This is the replaceable cutting tip of a lathe tool for stainless and low-carbon steel. Buyers judge it by price per cutting corner.

- Datum: shim face and the pocket's two walls.
- Pocket: trigon with 80° noses, 9.525 mm inscribed circle, walls square to the shim.
- Working edge 4.76 mm above the shim; nose radius 1.2 mm; any tip within 0.08 mm of nominal.
- The holder's lever enters a straight 3.81 mm ±0.08 hole.
- The holder tips the insert 6° down in both directions, and comes in both hands.
- Cuts: 0.6 to 3.5 mm deep, 0.2 to 0.5 mm a turn, 150 to 220 m/min, dry or wet. Chips must break.
- Worst load: 3,500 N towards the shim, at a nose tip.
- Unused corners must stay fresh until their turn, and the operator must be able to keep count of used corners.
- 200,000 a year.

Price per corner leads to two identical faces with square flanks, which give six corners; the holder's tilt supplies the clearance. Tungsten carbide stands the heat and load. At 200,000 a year it is pressed and sintered, so every face form opens towards the punch. Seats, flanks and noses are then ground to place the tips, and a PVD coat slows wear.

The star-shaped seats stand 0.1 mm above the edges, 4.86 mm apart, which keeps the idle edges off the shim. Arms carry the seat out to 4.25 mm at the blunt corners to support the flanks.

Behind an R0.03 mm hone, a 0.3 mm land backs the edge. A 22° rake face drops to a groove 0.2 mm deep. Deep chips curl against the sloping wall; shallow ones meet a horn behind each nose; low deflectors serve middling cuts. The mirrored form suits both hands. A dimple marks the first corner for counting.

CAD program (build123d, mm):

```python
"""Insert. The origin is on the bore's axis, midway between the seats; the shim face is at Z = -2.43."""

from math import cos, radians, sin, tan
from build123d import *

INSCRIBED_D = 9.525
THICKNESS = 4.76  # from the cutting edge to the opposite seating face
BORE_D = 3.81
NOSE_ANGLE = 80
NOSE_R = 1.2
CORNERS = 3
HONE_R = 0.03
EDGE_DROP = 0.1  # under the seating face, so that the idle edges clear the shim
LAND = 0.3
GROOVE_NOSE_R = 0.8  # narrows the land toward the tip
RAKE_ANGLE = 22
GROOVE_DEPTH = 0.2  # under the edge
LAND_BLEND, FLOOR_BLEND = 0.2, 0.5
STAR_REACH, STAR_TIP_R = 4.3, 0.35
CREST_ANGLE, FOOT_ANGLE = 66, 54
HUB_REACH, HUB_CORNER_R, VALLEY_R = 3.0, 1.2, 0.6
HUB_RUN, TIP_RUN = 0.45, 0.55  # width of the chip-curling wall in plan
ARM_REACH, ARM_TIP_R, ARM_ANGLE, ARM_DRAFT = 4.25, 0.25, 44, 30
ARM_BLEND, ROOT_BLEND = 0.15, 0.08
HORN_AT, HORN_LENGTH, HORN_R, HORN_SINK, HORN_BLEND = 4.05, 3.4, 0.68, 0.58, 0.3
KEEL_OFFSET, KEEL_R = 0.15, 0.12
DEFLECTOR_AT, DEFLECTOR_INSET = 3.5, 0.48
DEFLECTOR_LENGTH, DEFLECTOR_R, DEFLECTOR_SINK = 1.8, 0.18, 0.3
NICK_AT, NICK_INSET, NICK_R, NICK_DEPTH = 2.8, 0.4, 0.25, 0.035
MOUTH_R, LIP_R = 0.1, 0.05
RING_R = 2.18
LOBES, LOBE_REACH, LOBE_WIDTH, LOBE_ANGLE = 5, 2.45, 1.3, 70
CHANNEL_R, CHANNEL_DEPTH, CHANNEL_BEND = 0.13, 0.1, 0.18
DIMPLE_AT, DIMPLE_R, DIMPLE_DEPTH = 3.15, 0.16, 0.09
SEAT_Z = (THICKNESS + EDGE_DROP) / 2
EDGE_Z = SEAT_Z - EDGE_DROP
FLOOR_Z = EDGE_Z - GROOVE_DEPTH
RAKE_RUN = GROOVE_DEPTH / tan(radians(RAKE_ANGLE))
STEP = 180 / CORNERS  # from a nose to the next blunt corner
FLANK_TURN = 90 - NOSE_ANGLE / 2  # from a nose to the normal of its flank


def polar(r, angle, z=0):
    return Vector(r, 0, z).rotate(Axis.Z, angle)


def corners(inset=0):
    """Noses and blunt corners in turn, before rounding; the first nose lies on +X."""
    r = INSCRIBED_D / 2 - inset
    turns = [FLANK_TURN, STEP - FLANK_TURN] * CORNERS
    return [polar(r / cos(radians(turn)), k * STEP) for k, turn in enumerate(turns)]


def trigon(inset, corner_r):
    """The outline, inset from the cutting edge."""
    with BuildSketch() as outline:
        Polygon(*corners(inset), align=None)
        fillet(outline.vertices(), corner_r)
    return outline.sketch


def wedge(reach, tip_r, angle):
    """A round-tipped point along +X, rooted at the bore."""
    root = BORE_D / 2
    apex = reach - tip_r + tip_r / sin(radians(angle / 2))
    half = (apex - root) * tan(radians(angle / 2))
    with BuildSketch() as outline:
        Polygon((root, -half), (apex, 0), (root, half), align=None)
        fillet(outline.vertices().sort_by(Axis.X)[-1], tip_r)
    return outline.sketch


def star(angle, hub_run=0, tip_run=0):
    """A hexagonal hub with a point toward each nose, each grown by its run."""
    point = wedge(STAR_REACH + tip_run, STAR_TIP_R + tip_run, angle)
    with BuildSketch() as outline:
        RegularPolygon(HUB_REACH + hub_run, 2 * CORNERS, major_radius=False)
        fillet(outline.vertices(), HUB_CORNER_R + hub_run)
        with PolarLocations(0, CORNERS):
            add(point)
        fillet(outline.vertices().sort_by_distance((0, 0, 0))[:2 * CORNERS], VALLEY_R)
    return outline.sketch


def spindle(length, r):
    """An arc turned about its chord, which lies along X."""
    with BuildPart() as body:
        with BuildSketch(Plane.XZ):
            with BuildLine():
                arc = ThreePointArc((-length / 2, 0), (0, -r), (length / 2, 0))
                Line(arc @ 1, arc @ 0)
            make_face()
        revolve(axis=Axis.X)
    return body.part


def horn():
    """What two spindles side by side share, from the groove's floor to the plateau; they meet in a rounded keel."""
    with BuildPart() as body:
        with Locations((0, KEEL_OFFSET, SEAT_Z - HORN_SINK)):
            add(spindle(HORN_LENGTH, HORN_R))
        mirror(about=Plane.XZ, mode=Mode.INTERSECT)
        split(bisect_by=Plane.XY.offset(SEAT_Z), keep=Keep.BOTTOM)
        split(bisect_by=Plane.XY.offset(FLOOR_Z), keep=Keep.TOP)
        fillet(body.edges().filter_by_position(Axis.Y, -KEEL_R / 2, KEEL_R / 2), KEEL_R)
    return body.part


def channel():
    """The round-bottomed, lobed channel about the bore."""
    with BuildSketch(Plane.XY.offset(SEAT_Z + CHANNEL_R - CHANNEL_DEPTH)) as course:
        Circle(RING_R)
        with PolarLocations((LOBE_REACH + BORE_D / 2) / 2, LOBES, 180):
            Trapezoid(LOBE_WIDTH, LOBE_REACH - BORE_D / 2, LOBE_ANGLE, rotation=-90)
        fillet(course.vertices(), CHANNEL_BEND)
    path = course.sketch.wire()
    with BuildPart() as ring:
        with BuildSketch(Plane(path @ 0, x_dir=(0, 0, 1), z_dir=path % 0)):
            Circle(CHANNEL_R)
        sweep(path=path)
    return ring.part


seat, edge, floor = (Plane.XY.offset(z) for z in (SEAT_Z, EDGE_Z, FLOOR_Z))
arm_run = (SEAT_Z - FLOOR_Z) * tan(radians(ARM_DRAFT))
with BuildPart() as insert:
    # Upper half of the body; the flanks have no relief
    with BuildSketch():
        add(trigon(0, NOSE_R))
    extrude(amount=EDGE_Z)
    fillet(insert.edges().group_by(Axis.Z)[-1], HONE_R)

    # The rake face falls from the land to the groove's floor
    with BuildSketch(edge):
        add(trigon(LAND, GROOVE_NOSE_R))
    with BuildSketch(floor):
        add(trigon(LAND + RAKE_RUN, GROOVE_NOSE_R - RAKE_RUN))
    loft(ruled=True, mode=Mode.SUBTRACT)
    land = insert.faces().sort_by(Axis.Z)[-1]
    fillet(land.inner_wires()[0].edges(), LAND_BLEND)

    # The wavy wall climbs to the plateau and curls the chip
    with BuildSketch(floor):
        add(star(FOOT_ANGLE, HUB_RUN, TIP_RUN))
    with BuildSketch(seat):
        add(star(CREST_ANGLE))
    loft(ruled=True)
    groove_floor = insert.faces().filter_by(Plane.XY).sort_by(Axis.Z)[1]
    fillet(groove_floor.edges(), FLOOR_BLEND)

    # Horns, level with the plateau
    with PolarLocations(HORN_AT, CORNERS):
        add(horn())
    fillet(insert.edges(Select.NEW) - insert.faces().sort_by(Axis.Z)[-1].edges(), HORN_BLEND)

    # Arms carry the seating face out to the blunt corners
    with BuildSketch(floor):
        with PolarLocations(0, CORNERS, STEP):
            add(wedge(ARM_REACH + arm_run, ARM_TIP_R + arm_run, ARM_ANGLE))
    extrude(amount=SEAT_Z - FLOOR_Z, taper=ARM_DRAFT)
    fillet(insert.edges(Select.NEW) - insert.faces().sort_by(Axis.Z)[-1].edges(), ARM_BLEND)

    # Deflectors lift thin chips off the rake face; behind each is a nick in the land's inner rim
    for side in (1, -1):
        with PolarLocations(INSCRIBED_D / 2, CORNERS, side * FLANK_TURN):
            with Locations((-NICK_INSET, -side * NICK_AT, EDGE_Z + NICK_R - NICK_DEPTH)):
                Sphere(NICK_R, rotation=(0, -90, 0), mode=Mode.SUBTRACT)
            with Locations((-DEFLECTOR_INSET, -side * DEFLECTOR_AT, SEAT_Z - DEFLECTOR_SINK)):
                add(spindle(DEFLECTOR_LENGTH, DEFLECTOR_R), rotation=(0, 0, 90))
        fillet(insert.edges(Select.NEW), ROOT_BLEND)

    # Plain bore for the holder's lever or lock pin, its surround, and the dimple
    Hole(BORE_D / 2)
    fillet(insert.edges(Select.LAST).sort_by(Axis.Z)[-1], MOUTH_R)
    add(channel(), mode=Mode.SUBTRACT)
    fillet(insert.edges(Select.NEW), LIP_R)
    with Locations((DIMPLE_AT, 0, SEAT_Z + DIMPLE_R - DIMPLE_DEPTH)):
        Sphere(DIMPLE_R, rotation=(0, -90, 0), mode=Mode.SUBTRACT)
    fillet(insert.edges(Select.NEW), LIP_R)

    mirror(about=Plane.XY)  # the underside repeats the top

result = insert.part
```
